A vacuum pump's belt drive needs a cover that closes it over the top and at both ends; perforated front and back panels will be welded inside its edges. Measure x from the pump's shaft and z from the floor. The pump's pulley is 284 mm across at x 0, z 187. The motor's is 67 mm across at x 407, z 135, and slides 45 mm inward or 29 mm outward to fit and tension the belts. The pulleys are 30 mm wide, and the shafts' ends stand 31 mm behind the belts' middle. The cover stands on frame rails at z 45 that end at x -190 and 535, each with two M6 bolt holes, at x -177 and 522, 14 and 60 mm from the frame's rear edge. The belts' middle is 37 mm from that edge. When the motor is fully out, its 144 mm end shield reaches into the cover's front edge. The front panel ends at x 330, short of the motor. We build 1,000 a year, with no press tools.

Without press tools, one strip of 1.5 mm DC01 does most of the job: laser cut, bent at the feet and rolled over the pulleys. It is 72 mm wide from the frame's rear edge forwards, which covers belts and shaft ends.

Over the pump the band has a 150 mm outer radius, 6.5 mm clear of the pulley. A straight run leads down to a 76 mm radius at the motor end, centred at x 404, z 164. Its inside there stands at x 478, while the motor's pulley reaches 470 when fully out, so the belts can be tensioned without moving the guard.

Both ends drop straight to the rails and turn outward into feet that reach the frame's ends. Each foot has two 8 mm holes, wide enough for M6 bolts to find their places after welding. A notch in the right leg's front edge, 10 mm deep and 54 mm high at the motor shaft's height, clears the end shield. Left open, the notch would let fingers through to the belts, so a hood of the same sheet is welded over it on the leg's outside. It is open only to the front and 25 mm deep, as the end shield reaches about 20 mm through the notch when the motor is fully out. The band is painted once the hood and the panels are welded in.

The cover is not safe to run without a shroud on the motor. With the motor at x 407, a 33 mm gap stays open above its end shield, wider toward the front panel. The motor's pulley turns only 20 mm behind the band's front edge, so fingers can reach it and the belts. The band can't close that gap, because the motor slides. The motor group's designer is therefore asked for a sheet shroud that is fixed to the motor, slides with it in front of the band's edge and closes the front round the motor and over the hood's opening, leaving no gap wider than 6 mm. From the motor's shaft it must reach 110 mm toward the pump, to meet the front panel when the motor is fully out, 98 mm outward, to cover the hood when the motor is at x 407, and 125 mm up. At its foot, a fold must close the 26 mm between the band's front edge and the rail under the motor.

CAD program (build123d, mm):

```python
"""Guard band."""

from math import acos, atan2, cos, degrees, hypot, radians, sin
from build123d import *

RAIL_H = 45
RAIL_W = 35
FRAME_LEFT, FRAME_RIGHT, FRAME_DEPTH = -190, 535, 390
INNER_LEFT, INNER_RIGHT = FRAME_LEFT + RAIL_W, FRAME_RIGHT - RAIL_W
BORE_Z = 167
OFFSET = 20
SHAFT_Z = BORE_Z + OFFSET
MOTOR_H = 90
MOTOR_Z = RAIL_H + MOTOR_H
GUARD_T, GUARD_W, GUARD_R, GUARD_END, GUARD_END_R, GUARD_BEND = 1.5, 72, 150, (404, 164), 76, 2
GUARD_BOLT_YS, GUARD_BOLT_OFF, GUARD_HOLE = (330, 376), 22, 8
GUARD_NOTCH = (10, 54)  # clears the motor's shield when the motor is fully out: depth, height
GUARD_HOOD = 25  # room under the notch's hood, outside the leg: the shield reaches about 20 into it
UP = (0, 0, 1)
RIGHT = (1, 0, 0)
FRONT = (0, -1, 0)


def polar(r, angle, centre=(0, 0)):
    return centre[0] + r * cos(radians(angle)), centre[1] + r * sin(radians(angle))


def facing(at, way):
    """A plane at a point, with its z along way; on upright planes its y points up."""
    return Plane(at, x_dir=RIGHT if abs(Vector(way).Z) == 1 else Vector(UP).cross(Vector(way)), z_dir=way)


def outline(points, plane=Plane.XY):
    """A sketch through corners (u, v) or (u, v, radius)."""
    corners = [p[:2] for p in points]
    if sum(a[0] * b[1] - a[1] * b[0] for a, b in zip(corners, corners[1:] + corners[:1])) < 0:
        corners.reverse()
    with BuildSketch(plane) as sketch:
        Polygon(*corners, align=None)
        for u, v, radius in (p for p in points if len(p) == 3):
            fillet(sketch.vertices().sort_by_distance((u, v, 0))[0], radius)
    return sketch.sketch


def turned(points, at=(0, 0, 0), way=UP, mode=Mode.ADD):
    """Revolves corners (r, z) about way through at."""
    frame = facing(at, way)
    revolve(outline(points, Plane(at, x_dir=frame.x_dir, z_dir=-frame.y_dir)), Axis(at, way), mode=mode)


def bored(points, at, way):
    """A round hole through corners (r, z), at one place or at each of a list."""
    with BuildPart() as tool:
        turned(points)
    with Locations([facing(place, way) for place in (at if isinstance(at, list) else [at])]):
        add(tool.part, mode=Mode.SUBTRACT)


def drill(at, way, d, depth, point=False):
    bored([(0, 0), (d / 2, 0), (d / 2, depth), (0, depth + 0.3 * d * point)], at, way)


def tangent_angles(a, ra, b, rb):
    """Where the upper and lower common tangents touch two circles, as angles about their centres."""
    line, spread = degrees(atan2(b[1] - a[1], b[0] - a[0])), degrees(acos((ra - rb) / hypot(b[0] - a[0], b[1] - a[1])))
    return line + spread, line - spread


GUARD_SLOPE = tangent_angles((0, SHAFT_Z), GUARD_R, GUARD_END, GUARD_END_R)[0]
GUARD_BOLTS = [(x, y) for x in (INNER_LEFT - GUARD_BOLT_OFF, INNER_RIGHT + GUARD_BOLT_OFF) for y in GUARD_BOLT_YS]


def guard_outline(inset, bottom):
    big, small, pump = GUARD_R - inset, GUARD_END_R - inset, (0, SHAFT_Z)
    with BuildSketch(Plane.XZ) as sketch:
        with BuildLine():
            Polyline((-big, SHAFT_Z), (-big, bottom), (GUARD_END[0] + small, bottom), polar(small, 0, GUARD_END))
            CenterArc(GUARD_END, small, 0, GUARD_SLOPE)
            Line(polar(small, GUARD_SLOPE, GUARD_END), polar(big, GUARD_SLOPE, pump))
            CenterArc(pump, big, GUARD_SLOPE, 180 - GUARD_SLOPE)
        make_face()
    return sketch.sketch


knee, top = RAIL_H + 10, RAIL_H + GUARD_T
with BuildPart() as band:
    extrude(guard_outline(0, knee), GUARD_W, dir=FRONT)
    extrude(guard_outline(GUARD_T, knee), GUARD_W, dir=FRONT, mode=Mode.SUBTRACT)
    for toe, outer, inner in ((FRAME_LEFT, -GUARD_R, GUARD_T - GUARD_R), (FRAME_RIGHT, GUARD_END[0] + GUARD_END_R, GUARD_END[0] + GUARD_END_R - GUARD_T)):
        foot = [(toe, RAIL_H), (inner, RAIL_H, GUARD_BEND + GUARD_T), (inner, knee), (outer, knee), (outer, top, GUARD_BEND), (toe, top)]
        extrude(outline(foot, Plane.XZ), GUARD_W)
    drill([(x, y - FRAME_DEPTH, RAIL_H) for x, y in GUARD_BOLTS], UP, GUARD_HOLE, GUARD_T)
    # The hood over the notch, welded to the leg's outside and open only to the front
    leg, depth, half = GUARD_END[0] + GUARD_END_R, GUARD_NOTCH[0], GUARD_NOTCH[1] / 2
    for grow, mode in ((GUARD_T, Mode.ADD), (0, Mode.SUBTRACT)):
        low, high, end, bend = MOTOR_Z - half - grow, MOTOR_Z + half + grow, leg + GUARD_HOOD + grow, GUARD_BEND + grow
        hood = outline([(leg, low), (end, low, bend), (end, high, bend), (leg, high)], Plane.XZ.offset(GUARD_W - depth - grow))
        extrude(hood, depth + grow, mode=mode)
    with Locations((GUARD_END[0] + GUARD_END_R, -GUARD_W, MOTOR_Z)):
        Box(4 * GUARD_T, 2 * GUARD_NOTCH[0], GUARD_NOTCH[1], mode=Mode.SUBTRACT)

result = band.part
```
